At the elbow of a robot arm a cable sleeve, 46 mm across, must be led from the moving upper arm to the elbow housing; 200 arms are built a year. Measured forward and up from the elbow's axis, and outward from the housing's flat side, the sleeve passes two rubber-lined clips with its centre 212 mm up: one 345 forward and 120 out, the other 315 forward and 245 out, turned 38° further. Each clip's foot lies 28 mm under the sleeve's centre, and its M6 screw stands 38 mm beside it on the forward side. The flat side ends 290 mm forward, a stop pin and the arm's hub sweep a circle of 260 mm radius round the axis, and the moving sleeve tugs with about 100 N. Beyond that circle the arm's beam swings past the flat side too: its centre line goes from 48° above forward, over the top and round behind, to 11° below forward.

Both clips stand at one height, so a single level shelf can carry them, and one bend joins it to the housing. I cut it from 6 mm S235 by laser, bend it once, and paint it.

The shelf's top is 184 mm up, 28 mm under the sleeve's centre. It reaches 291 mm out from the housing and leans forward on its way, to follow the two clips. Two M6 threads are tapped straight into the sheet.

The foot goes down to 108 mm and takes two M8 screws, 275 mm forward and 30 mm apart. Its nearest corner is 277 mm from the elbow's axis, outside the swept circle. The shelf stands in the gap that the beam leaves. At the beam's lower end it passes 235 mm above the centre line, where the arm's cable cover reaches 208; at the upper end it passes 80 mm under the line, where the beam reaches less than 50.

A tug of 100 N at the outer clip acts about 231 mm from the bend. There the sheet is 90 mm wide: 23,100 / (90 × 6² / 6) = 43 MPa. Just beyond, where the shelf slants forward, it is weaker: a skew cut there is 60 mm long and 178 mm from the tug, and bears 17,800 / (60 × 6² / 6) = 49 MPa, about a fifth of the steel's yield of 235.

The part in CadQuery (millimetres):

```python
"""Sleeve bracket. x points outward, and the housing's flat side lies at x = 120; y points backward and z up, both from the elbow's axis."""

import math
import cadquery as cq

CLEARANCE = {3: 3.4, 4: 4.5, 5: 5.5, 6: 6.6, 8: 9, 10: 11, 12: 13.5, 16: 17.5, 20: 22}

SLEEVE_D = 46
CLIP_BOLT_D = 6
CLIP_CENTRE = (0, SLEEVE_D / 2 + 15, SLEEVE_D / 2 + 5)
ELBOW_PARTING = 120
HARNESS_Z = 212
SLEEVE_BRACKET_T = 6
BEND_RADIUS = 8
SLEEVE_BOLTS = [(-275, 122), (-275, 152)]  # y, z
SHELF_Y, SHELF_Z, SHELF_FOOT = ELBOW_PARTING + SLEEVE_BRACKET_T, HARNESS_Z - CLIP_CENTRE[2], 108
BRACKET_CLIPS = [
    cq.Location((0, 0, 0), (0, 0, 1), -90)
    * cq.Location((x, y, SHELF_Z), (0, 0, 1), heading)
    * cq.Location((0, -CLIP_CENTRE[1], 0))
    for x, y, heading in ((315, 365, 128), (345, 240, 90))
]

# Axis of the bend, and the sides of the sheet where it is bent
BEND_X, BEND_Z = SHELF_Y + BEND_RADIUS, SHELF_Z - SLEEVE_BRACKET_T - BEND_RADIUS
OUTER_RADIUS = BEND_RADIUS + SLEEVE_BRACKET_T
BACK, FRONT = -255, -345


def on_bend(radius):
    """Middle of the bend's arc of that radius."""
    reach = radius * math.sqrt(0.5)
    return BEND_X - reach, BEND_Z + reach


# The edges of a blank that is too large to tumble are dressed to 0.3 on a belt before it is bent; all are drawn square
foot = (
    cq.Workplane("YZ", origin=(ELBOW_PARTING, 0, 0))
    .polyline([(BACK, SHELF_FOOT), (BACK, BEND_Z), (FRONT, BEND_Z), (FRONT, SHELF_FOOT + 40), (-295, SHELF_FOOT)])
    .close()
    .pushPoints(SLEEVE_BOLTS)
    .circle(CLEARANCE[8] / 2)
    .extrude(SLEEVE_BRACKET_T)
)

bend = (
    cq.Workplane("XZ", origin=(0, BACK, 0))
    .moveTo(BEND_X - OUTER_RADIUS, BEND_Z)
    .threePointArc(on_bend(OUTER_RADIUS), (BEND_X, BEND_Z + OUTER_RADIUS))
    .lineTo(BEND_X, BEND_Z + BEND_RADIUS)
    .threePointArc(on_bend(BEND_RADIUS), (BEND_X - BEND_RADIUS, BEND_Z))
    .close()
    .extrude(BACK - FRONT)
)

shelf_outline = [
    (BEND_RADIUS, BACK), (30, BACK), (80, -325), (200, -325), (235, -295), (250, -300), (285, -335),
    (285, -355), (230, -398), (70, -398), (30, FRONT), (BEND_RADIUS, FRONT),
]
shelf = (
    cq.Workplane("XY", origin=(SHELF_Y, 0, SHELF_Z - SLEEVE_BRACKET_T))
    .polyline(shelf_outline)
    .close()
    .extrude(SLEEVE_BRACKET_T)
)

# Threads for the clips, through the shelf
clip_holes = (
    cq.Workplane("XY", origin=(0, 0, SHELF_Z + 1))
    .pushPoints([clip.toTuple()[0][:2] for clip in BRACKET_CLIPS])
    .circle(CLIP_BOLT_D / 2)
    .extrude(-SLEEVE_BRACKET_T - 1.5)
)

result = foot.union(bend).union(shelf).cut(clip_holes)
```
